- Leads a motor's two cables, 10 and 7 mm thick, out of the top of a hollow robot arm without chafing.
- Datum: centre of a 40 mm hole in the arm's top wall.
- Arm: flat for 50 mm either side of its centre line; four M4 threads at (±25, ±25).
- A drum rises through the arm 51 mm ahead of the datum.
- A rubber grommet for a 25 mm hole protects the cables; its groove fits sheet 3 mm thick.
- No load but the cables' own pull. Dusty room.
- One per robot, 120 a year.

The hole in the arm is too wide for the grommet, so a small cover reduces it from 40 to 25 mm.

It is a flat square of DC01, laser-cut and painted. The thickness is 3 mm because the grommet's groove asks for it; the load would allow less. The cables together measure 17 mm side by side, and pass the grommet in the middle.

The side is 64 mm. That puts 7 mm of sheet outside each screw's centre, covers the arm's hole by 12 mm all round against dust, and stops 19 mm short of the drum. The corners are rounded to 5 mm. The four 4.5 mm screw holes leave play for the arm's threads.

The model, in FreeCAD:

```python
"""Lead plate."""

import FreeCAD as App
import Part
from FreeCAD import Vector


def corners(width, height, x=0, y=0):
    """The four corners of a rectangle about x, y."""
    return [(x + i * width / 2, y + j * height / 2) for i, j in ((-1, -1), (1, -1), (1, 1), (-1, 1))]


CLEAR = {3: 3.4, 4: 4.5, 5: 5.5, 6: 6.6, 8: 9, 10: 11, 12: 13.5, 16: 17.5}
GROMMET_HOLE = 25
LEAD_PLATE = (64, 64)
LEAD_PLATE_T = 3
LEAD_PLATE_SCREWS = corners(50, 50)


def holes(shape, points, d, depth):
    return shape.cut([Part.makeCylinder(d / 2, depth, Vector(x, y, 0)) for x, y in points])


def cover_plate(size, thick, screws, m, radius=5):
    width, height = size
    plate = Part.makeBox(width, height, thick, Vector(-width / 2, -height / 2, 0))
    upright = [e for e in plate.Edges if abs(e.Vertexes[0].Z - e.Vertexes[1].Z) > thick / 2]
    plate = plate.makeFillet(radius, upright)
    return holes(plate, screws, CLEAR[m], thick)


plate = cover_plate(LEAD_PLATE, LEAD_PLATE_T, LEAD_PLATE_SCREWS, 4)
plate = holes(plate, [(0, 0)], GROMMET_HOLE, LEAD_PLATE_T)

result = plate
Part.show(result)
```
